- Drives the rotating nut of a ball screw that lifts 500 kg shelves.
- Datum: the nut's seating face, height 0. Above it stands a 149.97 spigot; eight M6 threads lie on a 170 circle.
- The mating pinion has 28 teeth of module 2 and 20°, with its axis 168 from the nut's. Its teeth span heights -1 to +20.
- Fixed screw heads below reach -2. Descending parts above come down to +28.
- Four fixed columns leave a radius of 145 free.
- The pinion delivers 20 N m at most. The gear turns at 60 rpm, both ways, for 3 s at a time.
- Needed: 300 a year.

The centre distance fixes the ratio: 168 mm less the pinion's 28 mm leaves a pitch radius of 140 mm, so 140 teeth and 5:1. The tips reach 142 mm, 3 mm inside the columns.

At 20 N m the teeth carry 20 / 0.028 = 714 N. With an 18 mm face that bends them with about 45 MPa, which C45 takes without hardening. Each tooth is 0.15 mm thinner than half the pitch, for backlash.

I turn a ring blank and hob it on its 150 mm bore, the same bore that centres it on the nut. The underside is flat and runs 2 mm above the screw heads.

From above, the middle is turned down to an 8 mm web out to 254 mm. That saves weight and sinks the eight screw heads below the gear's top. A rim 10.5 mm thick remains under the teeth.

CAD program (FreeCAD, mm):

```python
"""Lift gear."""

import FreeCAD as App
import Part
from FreeCAD import Vector
from math import acos, cos, degrees, pi, radians, sin, tan

nut_spigot_d = 150
lift_module = 2
lift_gear_teeth = 140
backlash = 0.15
gear_face = 18
gear_web_t = 8
gear_recess_d = 254
gear_bolt_circle = 170
gear_bolts = 8
CLEAR = {3: 3.4, 4: 4.5, 5: 5.5, 6: 6.6, 8: 9}


def polar(radius, azimuth):
    return Vector(radius * cos(radians(azimuth)), radius * sin(radians(azimuth)), 0)


def circle_of(diameter, count, start=0):
    return [polar(diameter / 2, start + 360 * k / count) for k in range(count)]


def drill(shape, places, diameter, depth):
    """Holes up along z from each place."""
    return shape.cut([Part.makeCylinder(diameter / 2, depth, place) for place in places])


def gear_outline(module, teeth):
    """Involute teeth of 20 degrees, one of them on +x."""
    pitch_r = module * teeth / 2
    base_r, tip_r, root_r = pitch_r * cos(radians(20)), pitch_r + module, pitch_r - 1.25 * module
    involute = lambda r: tan(acos(base_r / r)) - acos(base_r / r)
    half = lambda r: degrees((pi * module / 2 - backlash) / (2 * pitch_r) + involute(pitch_r) - involute(r))
    flank = (root_r, (root_r + tip_r) / 2, tip_r)
    edges = []
    for k in range(teeth):
        middle, following = 360 * k / teeth, 360 * (k + 1) / teeth
        edges.append(Part.Arc(*(polar(r, middle - half(r)) for r in flank)).toShape())
        edges.append(Part.Arc(*(polar(tip_r, middle + hand * half(tip_r)) for hand in (-1, 0, 1))).toShape())
        edges.append(Part.Arc(*(polar(r, middle + half(r)) for r in reversed(flank))).toShape())
        edges.append(Part.LineSegment(polar(root_r, middle + half(root_r)),
                                      polar(root_r, following - half(root_r))).toShape())
    return Part.Face(Part.Wire(edges))


def gear_opening(bevel):
    """Bore and recess in one, with their bevelled rims."""
    bore_r, recess_r = nut_spigot_d / 2, gear_recess_d / 2
    profile = [
        (0, 0),
        (bore_r + bevel, 0),
        (bore_r, bevel),
        (bore_r, gear_web_t),
        (recess_r, gear_web_t),
        (recess_r, gear_face - bevel),
        (recess_r + bevel, gear_face),
        (0, gear_face),
        (0, 0),
    ]
    face = Part.Face(Part.makePolygon([Vector(r, 0, z) for r, z in profile]))
    return face.revolve(Vector(0, 0, 0), Vector(0, 0, 1), 360)


gear = gear_outline(lift_module, lift_gear_teeth).extrude(Vector(0, 0, gear_face))
gear = gear.cut(gear_opening(0.8))
gear = drill(gear, circle_of(gear_bolt_circle, gear_bolts), CLEAR[6], gear_face)

result = gear
Part.show(result)
```
